Two air connections enter a twin-piston rotary actuator through this end cover. Datum: centre of its inner face, y across, h up.

- Body end 78 × 37 mm; three M6 × 20 socket screws at (0, 13) and (±33, −13), about 10 mm into the body, heads sunk.
- A 3 mm sealing plate lies inside and must stand 0.1 mm proud. Its edge runs 0.2 mm inside radii of 14.3 about (±20, 0) and 4.5 about (±31.5, 13), with 4 mm hollows between, straight above and below, notched 9 mm wide round the top screw.
- Plate holes: 2.5 mm at those four centres; fixing screw M2.5 at (0, −2.8).
- Each R 1/8 taper fitting feeds the (±20, 0) hole on its side and the (±31.5, 13) hole on the opposite side. The circuits stay separate.
- Round 4 mm switches slide through at y ±36.7, h ±6.5.
- Air 1.0 MPa, proof 1.5 MPa; 92 cm³/s per port; 6,000 a year.

Crossing the circuits inside the cover keeps pipes off the actuator's sides. Both ducts are milled into the floor of the plate's pocket, where one cutter reaches them from the joint side. They are 2.5 mm wide and deep. One passes below the opposite feed hole and curls up to its passage, while the other crosses above the centre, so they never meet.

A 2 mm wide, 1.2 mm deep groove round each duct takes a rubber seal, leaving a 0.75 mm land beside the duct. The pocket is 2.9 mm deep, which leaves the 3 mm plate proud by 0.1 mm.

The cover is 16 mm thick 6061-T6 bar, milled in two set-ups and anodised. That depth holds 7.5 mm of port thread above the ducts. The 2.5 mm feed hole carries the full flow at 92 / 4.9 = 19 m/s. Open 4.5 mm slots at the edges let the switches pass.

CAD program (build123d, mm):

```python
"""Port cover. Holds both ports, and in its pocket the ducts that cross the two circuits over."""

from math import radians, tan
from build123d import *

SIDES = (-1, 1)
UP = (Align.CENTER, Align.CENTER, Align.MIN)
WIDTH = 78
HEIGHT = 37
COVER_T = 16
MID = HEIGHT / 2
CORNER_R, EDGE = 0.4, 0.3  # least corner of an extrusion, and the usual broken edge
BORE_Y = 20
BORES = [(side * BORE_Y, 0) for side in SIDES]
GROOVE_PITCH = 13
LEAD_SLOT_W, LEAD_SLOT_INSET = 4.5, 2.5
M2_5 = (2.5, 0.45)
RC_1_8 = (9.728, 0.907)  # ISO 7-1 Rc 1/8 at its gauge plane, tapped parallel (Rp 1/8)
CARBIDE_POINT = 140
RUN_ON, TAP_CHAMFER = 1.7, 0.2  # a tap drill runs on for RUN_ON pitches
SCREW_EDGE, SCREW_Y = 5.5, 33
TOP_SCREW = (0, MID - SCREW_EDGE)
SCREWS = [TOP_SCREW, *[(side * SCREW_Y, SCREW_EDGE - MID) for side in SIDES]]
NOTCH_W, NOTCH_DEPTH = 10.5, 6
SCREW_HOLE = 6.4
PORT_PITCH, PORT_TAP_DEPTH, PORT_DEPTH = 45, 7.5, 9.5
PORT_CORE_D = 8.6  # the tap drill of ISO 7-1 Rp 1/8, whose full crests seal on a taper fitting
PORTS = [(side * PORT_PITCH / 2, 0) for side in SIDES]
PASSAGE_Y, PASSAGE_H = 31.5, 13
PASSAGES = [(side * PASSAGE_Y, PASSAGE_H) for side in SIDES]
FEED_D = 2.5
PLATE_T = 3
PLATE_NOTCH_W = 8.6
PLATE_CORNER_R = 3.5
PLATE_PROUD = 0.1  # it stands out of its pocket, so that the cover's screws clamp it to the body
POCKET_DEPTH = PLATE_T - PLATE_PROUD
DUCT_W, DUCT_DEPTH, DUCT_BEND_R = 2.5, 2.5, 5
LOW_DUCT_R, LOW_DUCT_WRAP, HIGH_DUCT_H, HIGH_DUCT_KNEE = 9.8, 111, 4.2, -4
BEAD_OFFSET = 3
BEAD_GROOVE_W = 2
BEAD_GROOVE_DEPTH = 1.2
BEAD_TIE = ((10, BEAD_OFFSET - LOW_DUCT_R), (10, HIGH_DUCT_H - BEAD_OFFSET))
POCKET_MARGIN = 4.5
PLATE_SCREW = (0, -2.8)
PLATE_TAP_DEPTH = 6


def half_section(*points):
    """A closed outline of (radius, height) points, ready to revolve about Z."""
    with BuildSketch(Plane.XZ) as section:
        Polygon(*points, align=None)
    return section.sketch


def drill_point(d, point=CARBIDE_POINT):
    return d / 2 * tan(radians(90 - point / 2))


def tap_drill(thread):
    return round((thread[0] - thread[1]) * 20) / 20


def drilled_hole(d, depth, point=CARBIDE_POINT):
    """The room of a blind drilled hole, from z = 0 down."""
    with BuildPart() as hole:
        revolve(half_section((0, 0), (d / 2, 0), (d / 2, -depth), (0, -depth - drill_point(d, point))), Axis.Z)
    return hole.part


def tapped_hole(thread, depth, point=CARBIDE_POINT):
    """The room of a blind tapped hole, from z = 0 down: chamfer, thread and the drill's run-on."""
    r = thread[0] / 2
    with BuildPart() as hole:
        revolve(half_section((0, 0), (r + TAP_CHAMFER, 0), (r, -TAP_CHAMFER), (r, -depth), (0, -depth)), Axis.Z)
        add(drilled_hole(tap_drill(thread), depth + RUN_ON * thread[1], point))
    return hole.part


def cover_blank():
    """The plain cover: joint face on z = 0, three screw holes, their heads in open notches."""
    with BuildPart() as blank:
        with BuildSketch():
            RectangleRounded(WIDTH, HEIGHT, CORNER_R)
            with Locations(*SCREWS):
                Circle(SCREW_HOLE / 2, mode=Mode.SUBTRACT)
        extrude(amount=COVER_T)
        with BuildSketch(Plane.XY.offset(COVER_T)):
            with Locations(*[(y, MID if h > 0 else -MID) for y, h in SCREWS]):
                SlotCenterToCenter(2 * SCREW_EDGE, NOTCH_W, rotation=90)
        extrude(amount=-NOTCH_DEPTH, mode=Mode.SUBTRACT)
    return blank.part


def duct_wrap():
    """The lower duct's way round the feed hole at (20, 0) and up to the passage at (31.5, 13)."""
    with BuildLine() as way:
        bend = CenterArc(BORES[1], LOW_DUCT_R, -90, LOW_DUCT_WRAP)
        TangentArc(bend @ 1, PASSAGES[1], tangent=bend % 1)
    return way.line


def duct_lines():
    """Centre lines of the crossover: each port's feed hole to the passage on the other side."""
    with BuildLine() as low:
        FilletPolyline(BORES[0], (LOW_DUCT_R - BORE_Y, -LOW_DUCT_R), (BORE_Y, -LOW_DUCT_R), radius=DUCT_BEND_R)
        add(duct_wrap())
    with BuildLine() as high:
        FilletPolyline(BORES[1], (BORE_Y - HIGH_DUCT_H, HIGH_DUCT_H), (HIGH_DUCT_KNEE, HIGH_DUCT_H), PASSAGES[0], radius=DUCT_BEND_R)
    return low.wire(), high.wire()


def duct_bands(half_width):
    with BuildSketch() as bands:
        for line in duct_lines():
            make_face(line.offset_2d(half_width).edges())
    return bands.sketch


def bead_outline(width):
    """A loop round each duct and a tie between the two."""
    with BuildSketch() as bead:
        add(duct_bands(BEAD_OFFSET + width / 2))
        add(duct_bands(BEAD_OFFSET - width / 2), mode=Mode.SUBTRACT)
        (y, low), (_, high) = BEAD_TIE
        with Locations((y, (low + high) / 2)):
            Rectangle(width, high - low)
    return bead.sketch


def plate_outline(gap):
    """The port cover's pocket, or with a gap the plate that lies in it."""
    with BuildSketch() as outline:
        with BuildLine():
            add(duct_wrap())
            mirror(about=Plane.YZ)
            Line((-BORE_Y, -LOW_DUCT_R), (BORE_Y, -LOW_DUCT_R))
            Line(*PASSAGES)
        make_face()
        offset(amount=POCKET_MARGIN - gap)
        with Locations((0, MID)):
            SlotCenterToCenter(2 * SCREW_EDGE, PLATE_NOTCH_W + 2 * gap, rotation=90, mode=Mode.SUBTRACT)
        fillet(outline.vertices().group_by(Axis.Y)[-1].filter_by(lambda v: abs(v.X) < PLATE_NOTCH_W), PLATE_CORNER_R - gap)
    return outline.sketch


floor = Plane.XY.offset(POCKET_DEPTH)
with BuildPart() as cover:
    add(cover_blank())
    with BuildSketch():
        with GridLocations(WIDTH, GROOVE_PITCH, 2, 2):
            SlotCenterToCenter(2 * LEAD_SLOT_INSET, LEAD_SLOT_W)
    extrude(amount=COVER_T, mode=Mode.SUBTRACT)
    extrude(plate_outline(0), POCKET_DEPTH, dir=(0, 0, 1), mode=Mode.SUBTRACT)
    with BuildSketch(floor):
        add(duct_bands(DUCT_W / 2))
    extrude(amount=DUCT_DEPTH, mode=Mode.SUBTRACT)
    with BuildSketch(floor):
        add(bead_outline(BEAD_GROOVE_W))
    extrude(amount=BEAD_GROOVE_DEPTH, mode=Mode.SUBTRACT)
    with Locations(Location((*PLATE_SCREW, POCKET_DEPTH), (180, 0, 0))):
        add(tapped_hole(M2_5, PLATE_TAP_DEPTH), mode=Mode.SUBTRACT)
    with Locations(*[(y, h, COVER_T) for y, h in PORTS]):
        CounterSinkHole(RC_1_8[0] / 2, RC_1_8[0] / 2 + EDGE, PORT_TAP_DEPTH, counter_sink_angle=90)
        Hole(PORT_CORE_D / 2, PORT_DEPTH)
    with Locations(*[(y, h, POCKET_DEPTH) for y, h in BORES]):
        Cylinder(FEED_D / 2, COVER_T - PORT_DEPTH - POCKET_DEPTH, align=UP, mode=Mode.SUBTRACT)

result = cover.part
```
